An aluminium piston must never rub on its hard-anodised cylinder. A separate guide ring is wanted to keep them apart.

- The cylinder is 25 mm in diameter, finished to between 25.00 and 25.05.
- The piston is 24.4 mm in diameter. The ring's groove is 22 mm at its floor and 4.3 mm wide.
- The piston is one piece, so the ring has to pass over a full-diameter land to reach its groove.
- Side load is small, as the rod has its own bush and the finger forces balance.
- Sealing is done elsewhere.
- The stroke is 20.8 mm at 60 cycles a minute, in grease, from -10 to 60 °C.

Production is 6,000 a year.

Acetal slides well on an anodised wall with little grease and springs back after it has been opened, so the ring can be moulded in one piece with a split.

It is 22 mm inside and 24.8 mm outside, 1.4 mm thick. It stands 0.2 mm proud of the piston all round and has about 0.1 mm to the cylinder. Even when the piston leans fully to one side, the aluminium stays clear by that 0.2 mm.

The split is 1.5 mm wide. A rise of 40 K lengthens the ring by about 0.3 mm, so the gap never closes and the ring cannot jam. Air passes freely through it, which does no harm here.

A width of 4 mm leaves 0.3 mm of float in the groove. The gate lies opposite the split, so both arms fill evenly and no weld line forms where the ring bends most.

CAD program (build123d, mm):

```python
"""Wear ring."""

from build123d import *

BORE_D = 25  # H9, honed to Ra 0.2 before it is coated
WEAR_GROOVE = (22, 1.4, 4.3)  # diameter, start, width
WEAR_RING_WIDTH, WEAR_RING_PLAY, WEAR_RING_GAP = 4, 0.2, 1.5
outer = BORE_D - WEAR_RING_PLAY
bore = WEAR_GROOVE[0]
width = WEAR_RING_WIDTH
gap = WEAR_RING_GAP

with BuildPart() as ring:
    with BuildSketch():
        Circle(outer / 2)
        Circle(bore / 2, mode=Mode.SUBTRACT)
        Rectangle(outer, gap, align=(Align.MIN, Align.CENTER), mode=Mode.SUBTRACT)
    extrude(amount=width)

result = ring.part
```
